In the wrist of a clean-room wafer robot, vacuum at -70 kPa must pass from a rotary union in the forearm to an M5 elbow on top of the hand, which turns through 440° at up to 180°/s. All heights run down from the underside of the hand's 6 mm web, which has an 11 mm hole: a hollow reducer shaft and its pulley, 14 mm in bore, surround the path from 1 to 63.5 mm and turn 50 times as fast as the hand, so a part fixed to the hand alone must pass them without touching. The union has an M5 stem, whose hexagon, 8 mm across flats, takes the first 4 mm under the part; its body must hang below the pulley. In all it takes up 22.5 mm under the part, and has a channel floor at 88 mm beneath it; build 60 a year.

The reducer turns at 30 x 50 = 1,500 rpm round a tube that only the hand holds, so straightness matters most. I turn it from stainless 303, which cuts cleanly and needs no coating that could flake into the vacuum.

The long part is 13 mm across and leaves 0.5 mm all round in the 14 mm bore. It hangs 63 mm below the web, so a tilt of 0.05 mm across its shoulder moves the foot by 63 / 13 x 0.05 = 0.24 mm, half that gap. The same 63 mm leaves 88 - 63 - 22.5 = 2.5 mm under the union. The foot ends 0.5 mm inside the pulley, where the union's hexagon, 9.2 mm across corners, has 2.4 mm all round; the union's body begins below 63 + 4 = 67 mm, clear of the pulley.

A 10.95 mm pilot centres the shaft in the web, and a thin M10 nut draws the shoulder against it. The undercut below the thread lies inside the web, so the nut can run right down. Nothing in its shape keeps the round shaft from turning with the nut, for its foot is out of reach inside the pulley, and flats on the tip would have only 7 - 5 = 2 mm above the nut, half of it chamfer, down inside the ring spanner. So, once the M10 nut is on by hand, the tip's M5 thread, 6 mm deep and free until the elbow goes in, first takes a cap screw locked against the tip by a nut of its own, too wide for the M10 nut to pass over; a key in its head holds the shaft while a ring spanner tightens the M10 nut.

The 4 mm bore is drilled from both ends, 38 mm each, its lower half at 4.2 mm. Both ends are tapped M5 for union and elbow.

The part in OpenSCAD (millimetres):

```openscad
// Vacuum shaft. Its shoulder is drawn against the hand by a nut; both ends are tapped M5.
// z runs up from the robot's floor; the underside of the hand's web lies at z = 976.

$fn = 96;
eps = 0.01;

PITCH = 1.5;  // M10
PLAY = 0.05;

FORE_Z = [903, 908, 949, 955];
REDUCER_OUT_Z = 19;
HAND_Z = FORE_Z[3] + REDUCER_OUT_Z;
HAND_T = 8;
VACUUM_SHAFT_D = 13;
VACUUM_SHAFT_PILOT = 11;
VACUUM_SHAFT_THREAD = 10;
VACUUM_SHAFT_Z = [FORE_Z[1] + 5, HAND_Z + 2, HAND_Z + HAND_T + 7];  // foot, shoulder and tip

foot = VACUUM_SHAFT_Z[0];
shoulder = VACUUM_SHAFT_Z[1];
tip = VACUUM_SHAFT_Z[2];
r = VACUUM_SHAFT_D / 2;
neck = VACUUM_SHAFT_THREAD / 2;
top = HAND_Z + HAND_T;
pilot = (VACUUM_SHAFT_PILOT - PLAY) / 2;
root = neck - 1.1;
relief = top - 2 * PITCH;

module bore(d, z0, z1) {
    translate([0, 0, z0])
        cylinder(d = d, h = z1 - z0);
}

difference() {
    rotate_extrude()
        polygon([
            [0, foot], [r - 0.5, foot], [r, foot + 0.5], [r, shoulder],
            [pilot, shoulder], [pilot, relief], [root, relief],
            [root, top], [neck, top], [neck, tip - 1], [neck - 1, tip], [0, tip]
        ]);
    bore(4, foot - eps, tip + eps);
    bore(4.2, foot - eps, (foot + tip) / 2);
    bore(5, foot - eps, foot + 6);
    bore(5, tip - 6, tip + eps);  // before the elbow, a locked screw in here holds the shaft while its nut is tightened
}
```
